The upper half of a cell culture chamber's wall sees humid air at 37 °C, dry heat at 130 °C and 70% ethanol, allows no corner tighter than 10 mm radius, and shares 528 N from four loaded shelves (111 N on each, and 21 N of its own weight) with the half below. From the chamber's axis and the cabinet's front face, it meets that lower half at z 0 (1.5 mm edges, 514 mm apart inside), fits a flange opening of 517.3 x 613.3 mm with 33.5 mm corners at y 7.5 to 11.5, and ends at y 505 against a back of 517 x 613 mm outside. A gasket with a groove 1 mm wide and 4 mm deep goes over its front edge, with the groove's bottom at y -4, and the right wall grips a 43 mm rubber sleeve at y 403, z 227; 800 a year.

Warm, humid air attacks ordinary steel, and this part is welded along every edge but the front one. Hence 304L: its low carbon keeps the weld seams as resistant as the sheet. I laser-cut a flat blank, roll two corners into it, TIG weld it to its neighbours and polish it.

- **Corners:** 32 mm inside, well above the 10 mm asked. With 1.5 mm of sheet they match the flange's 33.5 mm.
- **Width:** 517 mm outside leaves 0.15 mm a side in the flange, a gap that a weld closes easily.
- **Length:** 509 mm, from the back at y 505 to 4 mm in front of the cabinet's face, where the gasket grips.
- **Thickness:** 1.5 mm stretches the gasket's 1 mm groove, so it holds without glue. Spread along both walls, the shelf load gives only 528/(2 x 509 x 1.5) = 0.3 MPa; the local bending where it enters the sheet is to be tested.
- **Port:** a 42 mm hole squeezes the sleeve by 0.5 mm a side.

The joint to the lower half runs along flat wall, where the torch and the polishing wheel reach it.

The model, in CadQuery:

```python
"""Upper liner."""

import cadquery as cq

T = 1.5
ROOM_W = 514
ROOM_H = 610
ROOM_D = 525
ROOM_R = 32
BACK_D = 20
NOSE = 4
WALL, ROOF = ROOM_W / 2, ROOM_H / 2
PORT_Y = 403
PORT_Z = 227
PORT_D = 42


def arch(half_width, height, r):
    """Block over the liner's full depth, with its two upper corners rounded."""
    return (
        cq.Workplane("XZ", origin=(0, ROOM_D - BACK_D, 0))
        .center(0, height / 2)
        .rect(2 * half_width, height)
        .extrude(ROOM_D - BACK_D + NOSE)
        .edges("|Y and >Z")
        .fillet(r)
    )


a, b = WALL + T, ROOF + T
port = (
    cq.Workplane("YZ", origin=(WALL, 0, 0))
    .center(PORT_Y, PORT_Z)
    .circle(PORT_D / 2)
    .extrude(6, both=True)
)

result = arch(a, b, ROOM_R + T).cut(arch(WALL, ROOF, ROOM_R)).cut(port)
```
